- Arm between a stand's pole and its tracking camera, with a friction hinge at each end on M10 screws.
- At 45° it must carry the camera's hinge at least 0.3 m forward and 0.3 m up.
- Datum: the pole hinge's axis on the boom's underside. A 44 mm friction disc bears there under 5 kN. An 8 mm pin stands 6.5 mm into the boom, 13 mm from the axis toward the camera; swing 20° each way.
- The camera's yoke bears on the upper face at the other end. Its 8 mm pin stands 6 mm in, 13 mm from that axis toward the pole; swing 25° each way.
- Up to 19 Nm at the pole's hinge.
- A spring balances the stand, so the boom may weigh 1.5 kg at most.
- 60 a year.

The hinges set the section, not the bending. The friction disc needs a 44 mm wide end, and at that width 19 Nm makes only about 2 MPa. The centres are 480 mm apart, which gives 339 mm forward and up at 45°.

As a solid bar, 40 mm thick, it would weigh 2.4 kg. A pocket 32 mm deep from below leaves an 8 mm top and 6 mm walls, and brings it to about 1.3 kg. The pocket stops 34 mm short of each hinge, so the clamped ends stay solid under the 5 kN.

Each end has a curved slot, 7 mm deep and 8.5 wide, in the face that meets its neighbour. The pins run in these slots and end the swing at 20° and 25°, with nothing to see from outside.

Pocket and slots are plain work for a mill, so it is milled from 6061 bar, with no tool to buy. The upper edges have 3 mm chamfers.

The model, in CadQuery:

```python
"""Boom, laid flat: in use z is level, along both hinges' axes, and the underside faces the pole."""

import math
import cadquery as cq


def polar(radius, angle, centre=(0, 0)):
    return centre[0] + radius * math.cos(math.radians(angle)), centre[1] + radius * math.sin(math.radians(angle))


STOP_RADIUS = 13
BOOM_PIN = 8
BOOM = 480
BOOM_SECTION = (40, 44)
BOOM_SWING = 20
HEAD_SWING = 25


def curved_slot(plane, middle, swing, pin, reach=STOP_RADIUS):
    """About the origin, for a stop pin that stands at middle."""
    radius = pin / 2 + 0.25
    turn = swing - math.degrees(0.25 / reach)
    first, last = polar(reach, middle - turn), polar(reach, middle + turn)
    return (
        plane.moveTo(*polar(reach + radius, middle - turn))
        .threePointArc(polar(reach + radius, middle), polar(reach + radius, middle + turn))
        .threePointArc(polar(radius, middle + turn + 90, last), polar(reach - radius, middle + turn))
        .threePointArc(polar(reach - radius, middle), polar(reach - radius, middle - turn))
        .threePointArc(polar(radius, middle - turn + 270, first), polar(reach + radius, middle - turn))
        .close()
    )


def make_boom():
    thick, wide = BOOM_SECTION
    boom = (
        cq.Workplane("XY")
        .center(BOOM / 2, 0)
        .slot2D(BOOM + wide, wide)
        .extrude(thick)
        .faces(">Z")
        .edges()
        .chamfer(3)
    )
    boom = (
        boom.faces(">Z")
        .workplane(origin=(0, 0, thick))
        .pushPoints([(0, 0), (BOOM, 0)])
        .hole(10.3)
    )
    trough = (
        cq.Workplane("XY")
        .center(BOOM / 2, 0)
        .slot2D(BOOM - 100 + wide - 12, wide - 12)
        .extrude(thick - 8)
    )
    boom_stop = curved_slot(cq.Workplane("XY"), 0, BOOM_SWING, BOOM_PIN).extrude(7)
    head_stop = curved_slot(
        cq.Workplane("XY", origin=(BOOM, 0, thick)), 180, HEAD_SWING, BOOM_PIN
    ).extrude(-7)
    return boom.cut(trough).cut(boom_stop).cut(head_stop)


result = make_boom()
```
